A 25 kg spraying drone lands on two long runners. This is one of them.

Measured from its middle:

- Two leg fittings, each 36 mm long with a 20.1 mm bore, at 130.1 mm to the front and to the rear.
- A spray boom's bracket, 44 mm long, in the middle.
- An M3 bolt crosses the runner at each of these three places, 23° off level. All three run parallel, and set legs and boom in line.
- A foam cushion 102 mm long goes on each end, outside the leg fittings.
- A ribbed rubber plug goes 15 mm into each end and keeps the mud out. It is bought to suit the bore.
- Load: each leg presses down with 184 N in a 3 g landing, and the ground may push back at the very tip.
- It should spring back from a rough landing, not stay bent.
- Mud, stubble and chemicals; 300 a year.

The fittings set the outside at 20 mm; wall, alloy and length are mine. The leg fittings end 148 mm from the middle and the cushions need 102 mm more, so half the runner must be at least 250 mm. I make it 510 mm long in all.

If the ground pushes at the tip, the lever to the leg is 125 mm: 184 N x 125 mm = 23 N m. A tube with a 1 mm wall has a section modulus of 270 mm³, which gives 85 MPa. A landing on one tip can multiply that, so I use drawn 7075-T6, which springs back from stresses that would leave a softer alloy bent.

The tube is sawn, drilled and anodised black. Its three 3.4 mm holes go through both walls, 124.9, 255 and 385.1 mm from one end. They are drilled in line, since they align legs and boom. They run near level, close to the line where landing loads cause the least bending stress.

The model, in FreeCAD:

```python
"""Runner. Its holes place both leg fittings and the boom's bracket.
It stands with one end on z = 0, so its middle is at z = 255; the bolts run along x."""

from math import sqrt

import FreeCAD as App
import Part
from FreeCAD import Vector

M3_CLEAR = 3.4
BULKHEAD_RS = (130, 184)
SKID_D = 20
THIN_WALL = 1
BOLT_SEAT = 23
SKID_L = 510
LEG_X = BULKHEAD_RS[1] / sqrt(2)


def bolt_hole(z):
    return Part.makeCylinder(M3_CLEAR / 2, 2 * BOLT_SEAT, Vector(-BOLT_SEAT, 0, z), Vector(1, 0, 0))


def thin_tube(d, length, wall=THIN_WALL):
    outer = Part.makeCylinder(d / 2, length)
    bore = Part.makeCylinder(d / 2 - wall, length)
    return outer.cut(bore)


SKID_HOLES = [SKID_L / 2 + y for y in (-LEG_X, 0, LEG_X)]

result = thin_tube(SKID_D, SKID_L).cut([bolt_hole(z) for z in SKID_HOLES])
Part.show(result)
```
